On the right side of a laboratory dry cabinet, two push buttons, a power socket and a gas stub come through a clear plastic wall. Their holes are oversize, and two mounting screws sit in open pockets. A cover for this area should leave a clean face that can be wiped.

Positions are (back, up) in mm, from a point on the wall 77.2 behind the cabinet's front and 45.2 below its top.

- Button caps: 6 mm, at (-34.5, 17.5) and (-22, 17.5). They stand 3.5 mm out of the wall; their 9 mm bezels lie 1.5 mm below its surface, in 10.5 mm holes.
- Socket: (5.5, 17.5), sunk in a 12 mm hole that the plug's body enters.
- Gas stub: (57.5, 29), already fitted, ending in a hexagon 8 mm across flats.
- Screw pockets: 8.5 mm, at (-45, 25) and (38, 19), heads 0.25 mm below the surface.
- A 12 mm thick strip stands on the wall up to -53.2.
- Diluted isopropanol, 0 to 40 °C.
- Yearly need: 400.

The caps stand only 3.5 mm proud, so the cover has to be thin. A 0.25 mm black PET film, stuck to the wall, leaves 3.25 mm of each cap to press. PET stands diluted isopropanol, and a laser cuts the outline and holes without a die.

Each hole follows what has to pass:
- 7 mm at the buttons clears the 6 mm caps and hides most of each bezel and the gap round it.
- 12 mm at the socket equals the wall's hole, so the plug's body still goes in.
- 9.5 mm at the stub passes its hexagon, which measures 9.24 mm over the corners. The film can therefore go on over the fitted stub, once the mounting screws are tight.

There are no holes at the screws. Their heads lie below the surface, and the film closes both pockets.

The film is 138.5 x 42 mm with 2 mm corners. Its front edge is at -51.5: 1.7 mm clear of the strip, and with 2.2 mm left to stick down beside the nearer pocket.

The part in CadQuery (millimetres):

```python
"""Control overlay."""

import cadquery as cq

BUTTONS, SOCKET, INLET = [(-34.5, 17.5), (-22, 17.5)], (5.5, 17.5), (57.5, 29)
BUTTON_D = 6
SOCKET_D = 10
FILM_T = 0.25
OVERLAY_Y, OVERLAY_H = (-51.5, 87), 42
STUB_AF = 8


def plate(xs, ys, thickness, radius=0, holes=()):
    """A plate between two x and two y, with holes (x, y, d)."""
    body = (
        cq.Workplane("XY")
        .center(sum(xs) / 2, sum(ys) / 2)
        .rect(xs[1] - xs[0], ys[1] - ys[0])
        .extrude(thickness)
    )
    if radius:
        body = body.edges("|Z").fillet(radius)
    for x, y, d in holes:
        body = body.cut(cq.Workplane("XY").center(x, y).circle(d / 2).extrude(thickness))
    return body


holes = [(*p, BUTTON_D + 1) for p in BUTTONS] + [(*SOCKET, SOCKET_D + 2), (*INLET, STUB_AF + 1.5)]
overlay = plate(OVERLAY_Y, (0, OVERLAY_H), FILM_T, 2, holes)

result = overlay
```
